The lowest part of a laboratory cabinet's back, 680 wide and 110 mm high, must close the electrical space, hold its connectors and let air in; 2,500 a year. From the middle of its lower edge, seen from inside (x right, y up, mm), it meets the cabinet at screws of 3.5 at x ±330, y 25 and 85. At y 55 it takes a snap-in mains inlet (27.3 × 31.3) at x 230, a switch (21.8 × 29.8) at 170, M12 gas and alarm sockets at −190 and −230, and an RJ45 socket (15.6 × 13.6, M3 screws 28 apart) at −280. Two air ducts, each about 68 × 65, end at (±35, 75), the left with a 60 mm fan on screws 50 apart, and an M4 earth stud sits at (280, 75).

Snap-in sockets fix the gauge: their barbs are made for sheet of about 1 mm. The strip is therefore made of 1 mm galvanised sheet, 680 × 109 mm, which leaves 1 mm to the panel above. Its two ends stay flat, as the cabinet backs them where the screws sit. Between the screws, 660 mm of flat sheet would be free to bow outward, and the 50 N that it can take to pull out a mains plug would bend it by about 5 mm at the inlet, even if both ends were clamped. Both long edges therefore have a 10 mm fold outward, clear of the ducts, which holds this to about 1 mm. The folds' free edges are deburred, as hands reach over them to the sockets.

All openings are punched on a turret, before the edges are folded. Cut-outs are 0.2 to 0.4 mm larger than the socket bodies, and the M12 sockets get 12.5 mm holes. Edge and fan screws share one size, 4.5 mm, so one tool makes them all.

Every grille is made of 4 mm slots, which keep fingers from the fan and live parts. Each duct gets six slots of 44 mm, about 1,035 mm² open. The electrical space gets two grilles of six 70 mm slots at x ±115, between the ducts and the sockets, about 1,660 mm² each.

The part in FreeCAD (millimetres):

```python
"""Connector strip. The origin lies 425 above the middle of its lower edge, on the inner face; z points into the cabinet."""

import FreeCAD as App
import Part
from FreeCAD import Vector

WIDTH = 680
HEIGHT = 850
SHEET = 1
FOLD = 10  # height of the folds, from the inner face
CLEAR = 4.5
CHAMBER_V = 45
GAS_U = -190
JACKET_H = 664
JACKET_FLOOR = CHAMBER_V - JACKET_H / 2
DUCT_W = 140
DUCT_H = 66
DUCT_DROP = 30
DUCT_V = JACKET_FLOOR - DUCT_DROP - DUCT_H
FAN_AT = (-DUCT_W / 4, DUCT_V + DUCT_H / 2)
FAN_PITCH = 50
STRIP_V, REAR_U = -315, 330
STRIP_SCREWS = [(u, v) for u in (-REAR_U, REAR_U) for v in (-340, -400)]
SOCKET_V = -370
MAINS_U, SWITCH_U, NETWORK_U, ALARM_U = 230, 170, -280, -230
RJ45 = ((11.9, 8.4), (16, 14), 28, 24)
FAN_SCREWS = [(FAN_AT[0] + a * FAN_PITCH / 2, FAN_AT[1] + b * FAN_PITCH / 2) for a in (-1, 1) for b in (-1, 1)]
JACKET_WIRE_AT = (290, -140)
EARTH_D, EARTH_AT = 4, {"Partition": (290, -290), "Front frame": (235, -405), "Jacket": (280, JACKET_WIRE_AT[1]), "Connector strip": (280, -350),
                        "Rear panel": (270, -260), "Door liner": (170, -385), "Door skin": (230, -HEIGHT / 2)}


def socket_screws(kind):
    return [(s * kind[2] / 2, 0) for s in (-1, 1)]


def grille(places, pitch, count=6):
    """The centres of the slots of grilles centred on the places."""
    return [(u, v + (i - (count - 1) / 2) * pitch) for u, v in places for i in range(count)]


def rounded_block(inset, radius):
    """A block as long as the strip, inset from its outer faces, with its upper long edges rounded."""
    block = Part.makeBox(WIDTH, STRIP_H - 2 * inset, FOLD - inset, Vector(-WIDTH / 2, -HEIGHT / 2 + inset, -FOLD))
    edges = [e for e in block.Edges if e.BoundBox.XLength > WIDTH / 2 and e.BoundBox.ZMin > -FOLD / 2]
    return block.makeFillet(radius, edges)


def rectangle(u, v, width, height):
    return Part.makeBox(width, height, SHEET, Vector(u - width / 2, v - height / 2, -SHEET))


def slot(u, v, length, width):
    r = width / 2
    a = length / 2 - r
    outline = Part.Wire([
        Part.LineSegment(Vector(u - a, v - r, -SHEET), Vector(u + a, v - r, -SHEET)).toShape(),
        Part.Arc(Vector(u + a, v - r, -SHEET), Vector(u + a + r, v, -SHEET), Vector(u + a, v + r, -SHEET)).toShape(),
        Part.LineSegment(Vector(u + a, v + r, -SHEET), Vector(u - a, v + r, -SHEET)).toShape(),
        Part.Arc(Vector(u - a, v + r, -SHEET), Vector(u - a - r, v, -SHEET), Vector(u - a, v - r, -SHEET)).toShape(),
    ])
    return Part.Face(outline).extrude(Vector(0, 0, SHEET))


def hole(u, v, diameter):
    return Part.makeCylinder(diameter / 2, SHEET, Vector(u, v, -SHEET))


STRIP_H = HEIGHT / 2 + STRIP_V - 1

# Both long edges are folded outward, as a pull on the mains plug would bow a flat strip
inner = rounded_block(SHEET, SHEET)  # inside of the bends
outer = rounded_block(0, 2 * SHEET)  # outside of the bends
strip = outer.cut(inner)

# Cut-outs for an IEC 60320 C14 inlet, a rocker switch and an RJ45 socket; two grilles for the service space and two for the duct
cutouts = [rectangle(MAINS_U, SOCKET_V, 27.5, 31.5), rectangle(SWITCH_U, SOCKET_V, 22, 30)]
cutouts += [slot(u, v, 70, 4) for u, v in grille([(u, SOCKET_V + 5) for u in (-115, 115)], 10)]
cutouts += [slot(u, v, 44, 4) for u, v in grille([FAN_AT, (-FAN_AT[0], FAN_AT[1])], 8)]
cutouts.append(rectangle(NETWORK_U, SOCKET_V, *RJ45[1]))
cutouts += [hole(NETWORK_U + u, SOCKET_V + v, 3.4) for u, v in socket_screws(RJ45)]
cutouts += [hole(u, v, CLEAR) for u, v in STRIP_SCREWS + FAN_SCREWS]
cutouts += [hole(u, SOCKET_V, 12.5) for u in (GAS_U, ALARM_U)]
cutouts.append(hole(*EARTH_AT["Connector strip"], EARTH_D))

result = strip.cut(cutouts)
Part.show(result)
```
